- Hangs under an underwater vehicle's deck, carries one end of a tilting camera tube and limits its travel.
- Datum: the tilt axis and the face towards the tube. Angles run from straight forward, through up.
- Deck underside 32.5 mm above the axis. Two M5 screws come down through it, 12 mm fore and aft of the axis and 7.5 mm from the inner face.
- The tube's stub is 9.9 mm across and reaches 14.5 mm in. It turns slowly and must run without grease.
- A 6 mm pin on the tube, 13.5 mm from the axis, reaches 5.5 mm past the inner face. It works from 25 to 205 degrees, and must be stopped within 2 degrees beyond.
- The drive can push with 4.5 N m.
- A 5 x 3 mm magnet faces the tube at 9.5 mm radius and 325 degrees.
- A lamp stands 32 mm outboard of the inner face. Make 60 a year.

The stub has to run wet and without grease, so I let it run in the bracket itself. HDPE slides well on metal, takes up hardly any water and needs no bush. The part is milled from 15 mm plate, with a 10.1 mm bore.

An arc-shaped groove, 6.5 mm wide and 6 deep, receives the pin. The 0.25 mm of play on each side lets the tube run on by 0.25 / 13.5 rad, about one degree. At 4.5 N m the pin presses with 333 N on 6 x 5.5 mm, or 10 MPa, which the plastic bears for a short push.

The block is 38 mm wide, which leaves 2.25 mm outside the groove. A thread cut in this plastic could strip under load, so two 7 mm holes, 13 deep, take self-tapping steel inserts from the top. They end above the groove. The magnet presses into a 4.9 mm pocket, 3 deep, in the part of the face that the groove leaves free.

The model, in build123d:

```python
"""Stop bracket. The groove's ends stop the tilt one degree past its range, before the camera meets the vehicle's hull."""

import math
from build123d import *

INSERTS = {4: (6.5, 0.75, 8, 5.8), 5: (8, 1.0, 10, 7), 6: (10, 1.5, 14, 8.8)}  # self-tapping, for the polyethylene: outer thread, pitch, length, pilot hole
sheet = 15
deck_z = 212.5
edge_hole = 13
B6800 = (10, 19, 5)
tilt_z = 180
tilt_range = (-95, 85)
bracket_w = 38
bracket_pitch = 24
stop_pin, stop_let, stop_r, stop_angle, stop_play = (6, 14), 8, 13.5, 300, 0.5  # the pin in the tube's end, and its play in the bracket's groove
home_r = 9.5
home_angle = 240
home_magnet = (5, 3)
DOWN = (Align.CENTER, Align.CENTER, Align.MAX)


def polar(r, angle):
    return r * math.cos(math.radians(angle)), r * math.sin(math.radians(angle))


def outline(corners, plane=Plane.XY, radius=0):
    """A face through corners (u, v) or (u, v, corner radius)."""
    spots, runs = [Vector(*c[:2]) for c in corners], []
    for k, corner in enumerate(corners):
        here, r = spots[k], corner[2] if len(corner) > 2 else radius
        back, on = (spots[k - 1] - here).normalized(), (spots[(k + 1) % len(spots)] - here).normalized()
        half = math.radians(back.get_angle(on)) / 2
        leg = r / math.tan(half)
        runs.append([here + back * leg, here + (back + on).normalized() * (r / math.sin(half) - r), here + on * leg] if r else [here])
    edges = []
    for run, after in zip(runs, runs[1:] + runs[:1]):
        if len(run) == 3:
            edges.append(Edge.make_three_point_arc(*run))
        if (after[0] - run[-1]).length > 1e-6:
            edges.append(Edge.make_line(run[-1], after[0]))
    face = Face(Wire(edges))
    return plane * (face if face.normal_at().Z > 0 else -face)


def drilled(d, depth):
    Cylinder(d / 2, depth, align=DOWN, mode=Mode.SUBTRACT)


def insert_hole(size, depth):
    drilled(INSERTS[size][3], depth)


def bored_through(d):
    Cylinder(d / 2, 1000, mode=Mode.SUBTRACT)


magnet_at = polar(home_r, home_angle + tilt_range[0] + 180)  # in the stop bracket, whose x is forward and y up
bracket_top = deck_z - tilt_z
bracket_inserts = [Plane((s * bracket_pitch / 2, bracket_top, sheet / 2), z_dir=(0, 1, 0)).location for s in (1, -1)]


def bracket_blank():
    """y is up, and z = 0 the face toward the tube."""
    r = bracket_w / 2
    extrude(outline([(-r, -r, 12), (r, -r, 12), (r, bracket_top), (-r, bracket_top)]), sheet)
    bored_through(B6800[0] + 0.1)
    with Locations(bracket_inserts):
        insert_hole(5, edge_hole)


stop_depth, magnet_seat = stop_pin[1] - stop_let, home_magnet[0] - 0.1

low, high = tilt_range
with BuildPart() as bracket:
    bracket_blank()
    with BuildSketch():
        with BuildLine(mode=Mode.PRIVATE):
            track = CenterArc((0, 0), stop_r, stop_angle + low - 180, high - low)
        SlotArc(track, stop_pin[0] + stop_play)
    extrude(amount=stop_depth, mode=Mode.SUBTRACT)
    with Locations(Location((*magnet_at, 0), (180, 0, 0))):
        drilled(magnet_seat, home_magnet[1])

result = bracket.part
```
